- Shuts an incubator's access port when no probe lead runs through it. One cap closes each end of the port tube, to keep in warm, humid air and a set gas mix.
- The tube has a 30 mm bore, is 32 mm outside and 63 mm long. Its inner end is flush with the chamber's rear wall.
- Round each end a circle of 60 mm diameter is free. Vessels on the highest shelf support can stand 37 mm in front of the inner end.
- Pulled out and pushed in by hand, often with wet gloves; no tools.
- There is hardly any pressure across it.
- The inner cap meets 45 °C air near saturation and 70 % ethanol, and goes through steam at 121 °C.
- 4,000 a year.

Silicone stands the steam and the ethanol, and is soft enough to seal on a plain tube. The cap is compression moulded in one piece.

The plug is 30.6 mm across in a 30 mm bore, so it is squeezed by 0.3 mm all round. It is hollow, with a skirt about 3 mm thick, because a solid plug would have to be compressed as a block and would go in hard. The last 3 mm taper to 28.6 mm, which lets it find the bore.

A 38 mm flange, 3 mm thick, stops against the tube's end and covers its rim by 3 mm all round. The plug reaches 12 mm into the tube, so the two caps never meet.

A 9 mm long knob, narrowing from 12 to 11 mm, gives finger and thumb a hold. The knob narrows to its tip and the hollow widens to its mouth, so both leave the mould freely. The cap has no passage for a probe's lead; a user who needs one must cut it.

The part in build123d (millimetres):

```python
"""Port cap."""

from build123d import *

PORT_BORE = 30


def outline(*corners):
    """A face through these corners; a third number rounds its corner."""
    with BuildSketch() as face:
        Polygon(*[corner[:2] for corner in corners], align=None)
        for x, y, radius in (corner for corner in corners if len(corner) == 3):
            fillet(face.vertices().sort_by_distance((x, y, 0))[0], radius)
    return face.sketch


def turned(*corners):
    """The body of revolution of an outline in (r, z)."""
    with BuildPart() as body:
        with BuildSketch(Plane.XZ):
            add(outline(*corners))
        revolve(axis=Axis.Z)
    return body.part


plug = PORT_BORE / 2 + 0.3

result = turned((0, 0), (plug - 3.2, 0, 1), (plug - 3, -12), (plug - 1, -12), (plug, -9), (plug, 0), (19, 0), (19, 3, 1), (6, 3, 1), (5.5, 12, 2), (0, 12))
```
